A steel channel on a vault wall holds a rubber cable junction, and this part closes the channel's back, lying between its flanges and the wall. Measured from the centre, six 1/2 in wall bolts pass through at x = 0 and ±304.8, y = ±69.85, and eight M4 countersunk screws with 9 mm heads hold the part to the flanges at x = ±76.2 and ±228.6 in the same rows, with nothing standing out toward the wall. Ten rubber ribs press on it with up to 3 kN in total, it must screen a small opening in the rubber's earthed skin, the flanges cover 685.8 x 171.5 mm, the vault floods, and 2,000 are needed a year.

A flat sheet is enough, because in service the wall backs it against the ribs. I cut it by laser from 2.5 mm stainless 304 to the flanges' outline, 685.8 x 171.5 mm, with 2 mm corners. Six slots, 14.3 x 25.4 mm, let the bolts find anchors that are slightly off along the wall.

Until the wall bolts are tight, the screws alone hold the ribs' force: 3,000 / 8 = 375 N each, about 43 MPa in an M4 thread. Their heads must sink fully into thin sheet. A 90 degree countersink from 9 mm down to a 5.5 mm hole is 1.75 mm deep and leaves a 0.75 mm land; a 4.5 mm hole would leave only 0.25 mm, close to a knife edge.

The model, in OpenSCAD:

```openscad
// Shield plate. Closes the channel's back, squeezes the jacket's ribs and screens its fill port.

$fn = 96;

LENGTH = 685.8;
SHEET = 2.5;
WIDTH = 171.5;
CORNER_R = 2;
// for 1/2 in bolts on narrow washers, 27 across (ASME B18.21.1)
SLOT_L = 25.4;
SLOT_W = 14.3;
SLOT_PITCH = 304.8;
SLOT_ROWS = 139.7;
PLATE_SCREWS = [for (j = [-1, 1], i = [-3, -1, 1, 3]) [i * j * SLOT_PITCH / 4, j * SLOT_ROWS / 2]];
FLUSH_HEAD_D = 9;
FLUSH_HOLE_D = 5.5;  // wide, so that the countersink leaves a land
eps = 0.01;

module mounting_slots() {
    for (x = [-1, 0, 1], y = [-1, 1])
        translate([x * SLOT_PITCH, y * SLOT_ROWS / 2])
            hull()
                for (side = [-1, 1])
                    translate([side * (SLOT_L - SLOT_W) / 2, 0])
                        circle(d = SLOT_W);
}

// 90 degree countersink, open at the underside
module flush_hole() {
    translate([0, 0, -eps]) {
        cylinder(d = FLUSH_HOLE_D, h = SHEET + 2 * eps);
        cylinder(
            r1 = FLUSH_HEAD_D / 2 + eps,
            r2 = FLUSH_HOLE_D / 2,
            h = (FLUSH_HEAD_D - FLUSH_HOLE_D) / 2 + eps
        );
    }
}

difference() {
    linear_extrude(SHEET)
        difference() {
            offset(r = CORNER_R)
                square([LENGTH - 2 * CORNER_R, WIDTH - 2 * CORNER_R], center = true);
            mounting_slots();
        }
    for (p = PLATE_SCREWS)
        translate(p)
            flush_hole();
}
```
